A stereo camera has to look forward from the sloping hood of an unmanned vehicle. Datum is the line where the hood, falling forward at 21.3 degrees, meets the flat roof, on the vehicle's middle.

The camera is 136 wide, 17 high and 18 deep, with 3 mm corners. Its flat glass stands 71 mm forward, with its centre 5 mm below roof level. It has two M4 threads in its back, 40 mm apart, and a 10 mm socket 36 mm left of the middle.

The hood offers two screw holes for 4.2 mm tapping screws from below, ±78 mm across and 42 mm down the slope. A 22 mm cable hole is 36 mm left and 27 mm down.

Behind, an antenna plate 176 mm wide and 7.9 mm thick lies at roof level, its front edge 29 mm forward. Keep below 20 mm above the roof. Rain, sun and vibration; 40 a year.

The housing has to follow a sloping hood, hold a camera upright and tuck under a plate. Printing PA12 gives all of that in one hollow piece with no mould.

The pod is 176 mm wide and ends level with the antenna plate's top, so the two form one surface. The front opening leaves 0.3 mm round the camera for sealant, and the glass lies flush with the face. A 3 mm wall stands directly behind the camera. Two M4 screws pull the camera against it from the rear, so no fixing shows in front, and a 12 mm hole passes the socket.

The space behind that wall is open underneath, so the cable drops into the hood's hole. The side cheeks continue 22 mm under the antenna plate, with 0.3 mm of clearance, and close the gap there, except for its last 7 mm, which is 2.8 mm high at most.

A 0.3 mm slot stays open between the pod's top and the plate's front edge, 29 mm forward. The hood's cable hole lies right below, from 15 to 35 mm forward, and left open it would let rain drip into the vehicle. So a split rubber grommet closes it, made for a 22 mm hole in 2.3 mm sheet and bored for the camera's 4 mm cable. It goes in from below once the pod is screwed on, with sealant in its groove, in its slit and round the cable.

Two 14.4 mm bosses join the cheeks and take the tapping screws in 3.3 mm holes. They stand on the hood in sealant, since water from the slot reaches the screw holes too. The underside is cut to the hood's slope. The rest of it gets no sealant, so that this water can seep out.

The model, in CadQuery:

```python
"""Camera pod. A low wedge on the hood. Its cheeks run on under the antenna plate, and a wall inside carries the camera.

x runs aft, z up, and the left side is -y. The line where hood and roof meet lies at x = -68.9, z = 870.1.
"""

import cadquery as cq

PANEL = 2.28
PLATE_8 = 7.94
GASKET_GAP = 1.5
CLEAR = {3: 3.4, 4: 4.5, 5: 5.5, 6: 6.6, 8: 9, 10: 11, 12: 13.5, 16: 17}
HULL_X = (-300, 1715)
FRONT_X = HULL_X[0] + PANEL
WAIST_Z = (724, 755, 792)
ROOF_Z = 864
WAIST_INSET, ROOF_INSET = 45, 230
ROOF_UNDER = ROOF_Z + PANEL + GASKET_GAP
ROOF_TOP = ROOF_UNDER + PANEL
POD_X, POD_W, POD_TOP, POD_WALL = (-140, -98), 176, ROOF_TOP + PLATE_8, 3
POD_SCREWS, POD_HOLE = [(s * 78, 158) for s in (-1, 1)], (36, 173, 22)  # screws and the cable's hole lie on the hood; a split grommet in sealant closes the hole round the cable
STEREO, STEREO_CORNER, STEREO_Z, STEREO_SCREWS = (136, 17, 18), 3, 865, (-20, 20)  # it is bedded in sealant, and screwed from behind


def block(xs, ys, zs):
    size = (xs[1] - xs[0], ys[1] - ys[0], zs[1] - zs[0])
    return cq.Workplane("XY").box(*size, centered=False).translate((xs[0], ys[0], zs[0]))


# The hood's ledge: u runs along the wall, v up from the waist.
LEDGE = cq.Plane(
    origin=(FRONT_X + WAIST_INSET, 0, WAIST_Z[2]),
    xDir=(0, -1, 0),
    normal=(WAIST_Z[2] - ROOF_Z, 0, ROOF_INSET - WAIST_INSET),
)

(x0, x1), half = POD_X, POD_W / 2
hood = cq.Workplane(LEDGE).workplane(offset=PANEL + GASKET_GAP + PANEL)
tail, low, seat, inside = x1 + 22, STEREO_Z - 40, x0 + STEREO[2], (POD_WALL - half, half - POD_WALL)

pod = (
    cq.Workplane("XZ")
    .polyline([
        (x0, low), (x0, POD_TOP), (x1 - 0.3, POD_TOP),
        (x1 - 0.3, ROOF_TOP - 0.3), (tail, ROOF_TOP - 0.3), (tail, low),
    ])
    .close()
    .extrude(half, both=True)
    .edges("<X and >Z")
    .fillet(1)
)
for room in ((x0 + POD_WALL, seat), (seat + POD_WALL, x1 - 0.3 - POD_WALL)):
    pod = pod.cut(block(room, inside, (low, POD_TOP - POD_WALL)))
pod = pod.cut(block((seat + POD_WALL, tail), inside, (low, ROOF_TOP)))

# screw bosses, square to the hood
pod = pod.union(hood.pushPoints(POD_SCREWS).circle(14.4 / 2).extrude(18))
pod = pod.cut(hood.pushPoints(POD_SCREWS).circle(3.3 / 2).extrude(13))
pod = pod.cut(hood.rect(600, 600).extrude(-100))

# the camera's window, and the holes in the wall behind it
window = (
    cq.Workplane("YZ", origin=(x0, 0, STEREO_Z))
    .rect(STEREO[0] + 0.6, STEREO[1] + 0.6)
    .extrude(POD_WALL)
    .edges("|X")
    .fillet(STEREO_CORNER)
)
holes = (
    cq.Workplane("YZ", origin=(seat, 0, STEREO_Z))
    .pushPoints([(y, 0) for y in STEREO_SCREWS])
    .circle(CLEAR[4] / 2)
    .extrude(POD_WALL)
    .moveTo(-POD_HOLE[0], 0)
    .circle(12 / 2)
    .extrude(POD_WALL)
)

result = pod.cut(window).cut(holes)
```
